Inside a compact joint drive, the gear's flexible cup must sit true on the output hub, and the hub's bearing must be held. One small piece lies between cup and hub. Datum: the upper face of the bearing's inner ring.

- Inner ring: 40 mm bore, face out to 44.7 mm. The outer ring's face begins at 45.7 mm and turns against it.
- Hub: its top is 0.02 mm below the datum. A 10 mm bore runs through it to 12.5 mm below.
- Output link: under the hub, with a 10 mm bore, to be centred on the same axis.
- Cup: its boss is 32 mm across and 2 mm thick, has a 16 mm bore, and seats 2 mm above the datum. The thin diaphragm round it must stay free.
- Eight M4 screws on a 24 mm circle pass from the cup into the hub.
- Peak torque 62 N m, in grease; 40 a year.

Everything here is round and on one axis, so it is turned from stainless 303, with eight 4.5 mm holes drilled on the 24 mm circle.

A stem of 9.98 mm fits the hub's bore and goes on 4 mm into the link, which centres all three pieces. The flange is 43.5 mm across. It covers most of the inner ring's face and stays 1.1 mm inside the outer ring. Because the hub stands 0.02 mm low, the cup's screws draw the flange onto the bearing first and nip it.

The flange is 1.5 mm thick. A 32 mm step raises the cup's seat another 0.5 mm, so the diaphragm flexes clear of the flange. A 15.98 mm nose, 1.5 mm high, centres the cup and ends below its 2 mm boss.

CAD program (CadQuery, mm):

```python
"""Centring plug. z runs up from the hub to the cup; the datum, the upper face of the bearing's inner ring, lies at z = 9.5."""

import cadquery as cq

EDGE = 0.3  # broken edges and lead-ins of turned pieces
FIT = 0.02  # comes off a spigot
CLEAR = {2.5: 2.9, 3: 3.4, 4: 4.5, 5: 5.5}
OUTPUT_GAP = 3
BEARING_Z = 4.5
GEAR = dict(boss=32, bore=16, bpcd=24, bolts=8, screw=4)  # short cup, size 20
DRIVE = dict(bearing=(40, 51, 5), seal=(42, 48, 4), spigot=10)
CUP_Z = 11.5
CUP_PHASE = 22.5

# The plug's flange clamps the bearing's inner ring, and its step frees the cup's diaphragm
width, track, spigot = DRIVE["bearing"][2], DRIVE["seal"][0], DRIVE["spigot"]
top, under, nose = BEARING_Z + width, CUP_Z - 0.5, CUP_Z + 1.5
foot = -OUTPUT_GAP - 4

stem = (
    cq.Workplane("XY", origin=(0, 0, foot))
    .circle((spigot - FIT) / 2)
    .extrude(top - foot)
    .faces("<Z")
    .edges()
    .chamfer(EDGE)
)
flange = (
    cq.Workplane("XY", origin=(0, 0, top))
    .circle((track + 1.5) / 2)
    .extrude(under - top)
    .edges("%CIRCLE")
    .chamfer(0.2)
)
step = (
    cq.Workplane("XY", origin=(0, 0, under))
    .circle(GEAR["boss"] / 2)
    .extrude(CUP_Z - under)
    .faces(">Z")
    .edges()
    .chamfer(0.2)
)
pilot = (
    cq.Workplane("XY", origin=(0, 0, CUP_Z))
    .circle((GEAR["bore"] - FIT) / 2)
    .extrude(nose - CUP_Z)
    .faces(">Z")
    .edges()
    .chamfer(EDGE)
)

result = (
    stem.union(flange)
    .union(step)
    .union(pilot)
    .faces(">Z")
    .workplane(origin=(0, 0, nose))
    .polarArray(GEAR["bpcd"] / 2, CUP_PHASE, 360, GEAR["bolts"])
    .hole(CLEAR[GEAR["screw"]])
)
```
